Top half of a folding quadcopter's body, sometimes dropped. Datum: ground at midships; y aft, z up, mm. The lower half meets it at z 33. That half has four tapered posts, 4.72 across at z 33 and ending at z 33.9, with 1.6 holes, at (±46, -51) and (±48.5, 50.5), and 1.9 holes at (±23.5, -31) and (±23.5, 33). Arm hubs, 7.4 across, bear up against this part round the posts; each arm lifts 0.6 N. A lamp board hangs inside, top at z 40, with 1.6 holes at (±5.6, -51), (0, 22) and (0, 47.5). Light strips 3.2 wide show on the spine from y -72 to -36 and -34.5 to -23, and a 13 mm ring with a pip toward the nose at y 36. The camera head takes the front, from 6.4 behind (0, -81.3, 25.8), dipped 20°. Yearly need: 100,000.

Everything that pierces this shell points up or down, so an ABS moulding needs no slides. The wall is 1.15 mm.

At each hinge a boss, 7.4 mm across at the parting, matches the arm's hub and takes its upward push. Its socket is 4.85 mm wide at z 33, 0.13 mm more than the post, so the posts pilot the two halves together. Above the socket, 1.2 mm of plastic carries the head of a 2 mm screw, sunk in a 4.6 mm well. Four more bosses, two before and two behind the waist, take screws from below.

The lamp board hangs on four small bosses that end at z 40, each with a 1.1 mm pilot hole.

The light windows have 0.1 mm of clearance all round. That leaves a bridge of 1.3 mm between the two strips. The front is cut square to the camera's line of sight, so the camera head closes against a flat edge.

CAD program (CadQuery, mm):

```python
"""Upper shell."""

import math
import cadquery as cq

WALL = 1.15
SPLIT = 33  # where the shells part
EAR_TOP = 38
BELLY = 13.5
BLEND, WALL_DRAFT = 0.9, 2  # softness between hull and ears; degrees
PLAN = [(0, -84.8, 3.8, -0.34, 0.36), (7, -84.2, 3.8, -0.24, 0.34), (13, -81.6, 3.8, 0, 0.27), (19, -75.8, 3.8, 0, 0.17), (24, -69.4, 3.8, 0, 0.11),
        (30, -64.4, 3.6, 0, 0.06), (37, -62, 3.4, 0, 0.02), (45, -61, 3.2, 0, 0), (51.3, -59.2, 3, 0, 0), (55.5, -53.5, 3, 0, 0), (55, -47, 3, 0, 0),
        (50.5, -42, 3, 0, 0), (44, -39.5, 3, 0, 0), (37.5, -37, 3, 0, 0), (32, -32.5, 3, 0, 0), (29, -26, 2.3, 0, 0), (26.6, -18, 1.5, 0, 0),
        (24.8, -9, 1.5, 0, 0), (24.1, 0, 1.5, 0, 0), (24.9, 9, 1.5, 0, 0), (27.8, 17.5, 2, 0, 0), (33.5, 25, 2.6, 0, 0), (41.5, 31.5, 3, 0, 0),
        (49, 37.5, 3, 0, 0), (55.3, 43.2, 3, 0, 0), (58.6, 50, 3, 0, 0), (56.6, 57, 3, 0, 0), (49.5, 60.4, 3, 0, 0), (41, 59.6, 3, 0, 0),
        (32, 58.2, 3.2, 0, 0), (25, 58.8, 3.4, 0, 0), (20, 62.2, 3.8, 0.05, 0), (15.3, 67.4, 4, 0.12, 0), (8.5, 70.4, 4, 0.1, 0), (0, 71, 4, 0.1, 0)]
HULL = [(-92, 36.5, 14, 19.5, 18), (-85, 41, 15, 18, 20), (-78, 44.6, 18, 16.4, 22), (-70, 47.8, 21.5, 15.2, 25), (-60, 50.3, 25, 14.2, 28),
        (-46, 51.5, 27.5, BELLY, 28), (-25, 50.5, 27, BELLY, 26), (0, 48.9, 26, BELLY, 25), (20, 47.3, 25, BELLY, 25), (36, 46.3, 24, BELLY, 25),
        (52, 45.5, 22.5, BELLY, 25), (64, 44.2, 20, BELLY, 25), (78, 40, 20, BELLY, 24)]
STRIPS, STRIP_WIDTH = [(-72, -36), (-34.5, -23)], 3.2  # windows of the spine light, from y to y
BUTTON_Y = 36
HALO_D = 13
SHELL_SCREWS = [(s * 23.5, y) for y in (-31, 33) for s in (1, -1)]  # from below
CAMERA_AT, CAMERA_DIP = (0, -81.3, 25.8), 20
NOSE_DEPTH = 6.4
CAMERA = cq.Plane(CAMERA_AT, xDir=(1, 0, 0), normal=(0, -math.cos(math.radians(CAMERA_DIP)), -math.sin(math.radians(CAMERA_DIP))))
FRONT_HINGE, REAR_HINGE = (46, -51, 65.5, -101.5), (48.5, 50.5, -101, 143)  # the swings centre the rotors on the mass
HINGES = [h if s > 0 else (-h[0], h[1], 180 - h[2], -h[3]) for h in (FRONT_HINGE, REAR_HINGE) for s in (1, -1)]
POST_D = 5
POST_DRAFT = 1
HUB_D = 7.4
HINGE_WELL_D = 4.6
HINGE_SEAT = 35.1
POST_TOP = SPLIT + 0.9  # each post is a pilot in the upper shell
LIGHT_TOP = 40
LIGHT_SCREWS = [(5.6, -51), (-5.6, -51), (0, 22), (0, 47.5)]
SMALL, MEDIUM, LARGE = (1.1, 1.6, 3, 3.1), (1.35, 1.9, 3.7, 3.8), (1.6, 2.2, POST_D, HINGE_WELL_D)
PILOT, CLEAR, BOSS, WELL = range(4)


def pin(at, z0, z1, d, draft=0.6):
    """A round boss or hole, d across at z0, that narrows toward z1."""
    foot = cq.Vector(*at, z0)
    if not draft:
        return cq.Solid.makeCylinder(d / 2, z1 - z0, foot)
    return cq.Solid.makeCone(d / 2, d / 2 - (z1 - z0) * math.tan(math.radians(draft)), z1 - z0, foot)


def smooth(rows, at):
    """The row at that place, on a curve through the rows that never overshoots them."""
    last = len(rows) - 2
    k = min(max(sum(r[0] <= at for r in rows) - 1, 0), last)
    rates = [[(v - u) / (rows[i + 1][0] - rows[i][0]) for u, v in zip(rows[i], rows[i + 1])] for i in (max(k - 1, 0), k, min(k + 1, last))]
    h = rows[k + 1][0] - rows[k][0]
    t, out = (at - rows[k][0]) / h, []
    for a, b, before, here, after in zip(rows[k], rows[k + 1], *rates):
        p, q = (2 * u * v / (u + v) if u * v > 0 else 0 for u, v in ((before, here), (here, after)))
        out.append((1 + 2 * t) * (1 - t) ** 2 * a + t * (1 - t) ** 2 * h * p + t * t * (3 - 2 * t) * b + t * t * (t - 1) * h * q)
    return out[1:]


def blend(a, b, soft):
    """The greater of the two, with a rounded change from one to the other."""
    return max(a, b) + soft * math.log1p(math.exp(-abs(a - b) / soft))


def height(x, y):
    crown, wide = smooth(HULL, y)[:2]
    hull = crown - max(crown - EAR_TOP, 4) * (abs(x) / wide) ** 2.2
    ear = min(EAR_TOP + 0.03 * (FRONT_HINGE[0] - abs(x)), crown) - 0.012 * max(-60 - y, 0) ** 2
    return blend(hull, ear, BLEND)


def on_crown(inset, x, y):
    slopes = [(height(x + dx, y + dy) - height(x - dx, y - dy)) / 0.2 for dx, dy in ((0.1, 0), (0, 0.1))]
    return cq.Vector(x, y, height(x, y) - inset * math.hypot(1, *slopes))


def wall_rib(inset, place, inward, edge, lean):
    """Points from the parting up the wall, round the edge until just through the crown, and on out of the body."""
    up = cq.Vector(0, 0, 1) + inward * (lean + math.tan(math.radians(WALL_DRAFT)))
    foot = corner = place + inward * (inset * up.Length)
    for _ in range(8):
        corner = foot + up * abs(on_crown(inset, corner.x, corner.y).z - SPLIT)
    size = max(edge - 0.6 * inset, 0.6)
    start, end = corner - up.normalized() * size, corner + inward * size
    end = on_crown(inset, end.x, end.y) + cq.Vector(0, 0, 0.06 + size / 25)
    corner = corner - up * (size / 16)
    bend = [start * (1 - t) ** 2 + corner * (2 * t * (1 - t)) + end * (t * t) for t in (k / 4 for k in range(5))]
    return [foot, start], bend, [end, cq.Vector(end.x, end.y, SPLIT + 25)]


def above_crown(inset):
    """All the space over the crown, to cut the walls off with."""
    across = [2.5 * k for k in range(-25, 26)]
    sections = []
    for y in range(-90, 79, 4):
        low = [on_crown(inset, x, y) for x in across]
        high = [p + cq.Vector(0, 0, 40) for p in reversed(low)]
        sections.append(cq.Wire.assembleEdges([
            cq.Edge.makeSpline(low, parameters=across),
            cq.Edge.makeLine(low[-1], high[0]),
            cq.Edge.makeSpline(high, parameters=across),
            cq.Edge.makeLine(high[-1], low[0]),
        ]))
    return cq.Solid.makeLoft(sections)


def skin(inset=0.0):
    """Half of the body as a solid, or the room so far inside it."""
    steps = [0.0]
    for a, b in zip(PLAN, PLAN[1:]):
        steps.append(steps[-1] + math.dist(a[:2], b[:2]))
    outline = cq.Edge.makeSpline([cq.Vector(*p[:2], SPLIT) for p in PLAN], [cq.Vector(1, 0, 0), cq.Vector(-1, 0, 0)], parameters=steps, scale=False)
    rows, ribs, count = [(s, *p[2:4]) for s, p in zip(steps, PLAN)], [], 84
    for k in range(count + 1):
        edge, lean = smooth(rows, steps[-1] * k / count)
        inward = cq.Vector(0, 0, 1).cross(outline.tangentAt(k / count))
        ribs.append(wall_rib(inset, outline.positionAt(k / count), inward, edge, lean))

    def ring(half):
        loop = [*half[::-1], *(cq.Vector(-p.x, p.y, p.z) for p in half[1:-1])]
        return cq.Wire.assembleEdges([cq.Edge.makeSpline(loop, periodic=True, parameters=[float(k) for k in range(2 * count + 1)])])

    zones = [[ring(half) for half in zip(*zone)] for zone in zip(*ribs)]
    ends = [cq.Face.makeFromWires(zones[0][0]), cq.Face.makeFromWires(zones[-1][-1])]
    sides = [cq.Solid.makeLoft(rings).Faces()[0] for rings in zones]
    walls = cq.Solid.makeSolid(cq.Shell.makeShell([*ends, *sides]))
    return walls.cut(above_crown(inset)).clean().Solids()[0]


def hollow(room):
    """The half shell between the skin and that room, closed by a flat rim at the parting."""
    def at_parting(f):
        return f.geomType() == "PLANE" and abs(f.Center().z - SPLIT) < 1e-4 and abs(f.normalAt().z) > 0.999

    outer, inner = skin().Faces(), room.Faces()
    rim = [f for f in outer if at_parting(f)][0].cut(*(f for f in inner if at_parting(f)))
    return cq.Solid.makeSolid(cq.Shell.makeShell([*(f for f in (*outer, *inner) if not at_parting(f)), *rim.Faces()]))


def nose_room(past=0.0):
    return cq.Workplane(CAMERA).workplane(offset=-NOSE_DEPTH - past).center(0, 5).rect(80, 70).extrude(20 + NOSE_DEPTH + past)


def strip_windows(play, z0, z1):
    return [
        cq.Workplane("XY", origin=(0, (a + b) / 2, z0)).slot2D(b - a + 2 * play, STRIP_WIDTH + 2 * play, 90).extrude(z1 - z0)
        for a, b in STRIPS
    ]


def halo_opening(play, z0, z1):
    """The ring round the button, with its pip toward the nose."""
    ring = cq.Workplane("XY", origin=(0, BUTTON_Y, z0)).circle(HALO_D / 2 + play).extrude(z1 - z0)
    pip = cq.Workplane("XY", origin=(0, BUTTON_Y - HALO_D / 2, z0)).slot2D(4.4 + 2 * play, 1.8 + 2 * play, 90).extrude(z1 - z0)
    return ring.union(pip)


def upper_room():
    """The inside of the upper shell, less its bosses."""
    bosses = [
        *(pin(h[:2], SPLIT, 42, HUB_D, -1).cut(pin(h[:2], SPLIT, POST_TOP, POST_D - 0.15, POST_DRAFT)) for h in HINGES),
        *(pin(p, SPLIT, 52, MEDIUM[BOSS], -0.6).cut(pin(p, SPLIT, SPLIT + 5.3, MEDIUM[PILOT], 0)) for p in SHELL_SCREWS),
        *(pin(p, LIGHT_TOP, 54, SMALL[BOSS], -0.6).cut(pin(p, LIGHT_TOP, LIGHT_TOP + 3.8, SMALL[PILOT], 0)) for p in LIGHT_SCREWS),
    ]
    return skin(WALL).cut(*bosses).clean()


def upper_openings():
    """Screw wells and windows, all formed from above."""
    wells = [pin(h[:2], HINGE_SEAT, EAR_TOP + 4, LARGE[WELL], -1).fuse(pin(h[:2], POST_TOP, HINGE_SEAT, LARGE[CLEAR], 0)) for h in HINGES]
    return [*wells, *strip_windows(0.1, 43, 55), halo_opening(0.1, 43, 50)]


shell = cq.Workplane(obj=hollow(upper_room())).cut(nose_room(0.05))
for opening in upper_openings():
    shell = shell.cut(opening)

result = shell
```
